- Lines a vertical passage through a foam float, so that an instrument can be drawn up through it by hand.
- Datum: the float's top face.
- Foam bore: 114.7 mm.
- Below: a PVC pipe fitting with a 114.5 mm socket, 45 mm deep. Its stop ledge lies 352 mm under the datum and its own bore is 102.3 mm.
- Above: on two of the three passages a PVC collar, 25 mm high with a 114.6 mm bore, rests on the float and has to be held by this part.
- Passing through: an instrument with 95 mm rubber rings, which must find no ledge.
- Load: about 130 N downward from the pipe and instrument below, when the buoy is snatched up.
- Lower part in fresh water, upper part in air and spray.
- 360 a year.

Standard 4 inch schedule 40 PVC pipe fits all three neighbours as it comes: 114.3 mm outside and 102.3 mm inside. The bore matches the fitting's, so the rubber rings pass the joint without a step and with 7.3 mm to spare.

PVC can be solvent-cemented to both the fitting and the collar. In the 45 mm socket the bonded area is about 16,000 mm², so 130 N hardly loads it.

The only operations are a saw cut to 362 mm and a bevel inside the upper end. The length reaches from the fitting's ledge to 10 mm above the float. The 10 mm gives the collar a land to be cemented to, while the pipe's end stays 15 mm below the collar's top and out of the way of a cap.

The bevel is there for the way down: when the instrument is lowered again, its rings could catch on a square upper end, a ledge 6 mm wide inside the collar. The inner edge of that end therefore has a bevel of 4 mm at 45°, which opens the mouth to 110.3 mm and leaves 2 mm of the wall, so that the rings' sloping edges slide in.

The model, in build123d:

```python
"""Port liner. z = 0 is its lower end, on the fitting's ledge, 352 mm under the float's top face; z points up."""

from build123d import *

NPT = 114.3
SKIN = 3  # sprayed polyurea
HULL_H = 508 - 2 * SKIN
STEP_H = 115
BELLY_Z = STEP_H - HULL_H
LINER_ID, LINER_PROUD = 102.3, 10  # 4 inch schedule 40
LINER_BEVEL = 4  # leads the instrument's rings in from the collar
ADAPTER_THREAD = 30
ADAPTER_STOP = 5
LINER_L = LINER_PROUD - BELLY_Z - ADAPTER_THREAD - ADAPTER_STOP
outside = NPT
inside = LINER_ID
length = LINER_L

with BuildPart() as piece:
    with BuildSketch():
        Circle(outside / 2)
        Circle(inside / 2, mode=Mode.SUBTRACT)
    extrude(amount=length)
    chamfer(piece.edges().filter_by(GeomType.CIRCLE).group_by(SortBy.RADIUS)[0].sort_by(Axis.Z)[-1], LINER_BEVEL)  # the upper end's inner edge

result = piece.part
```
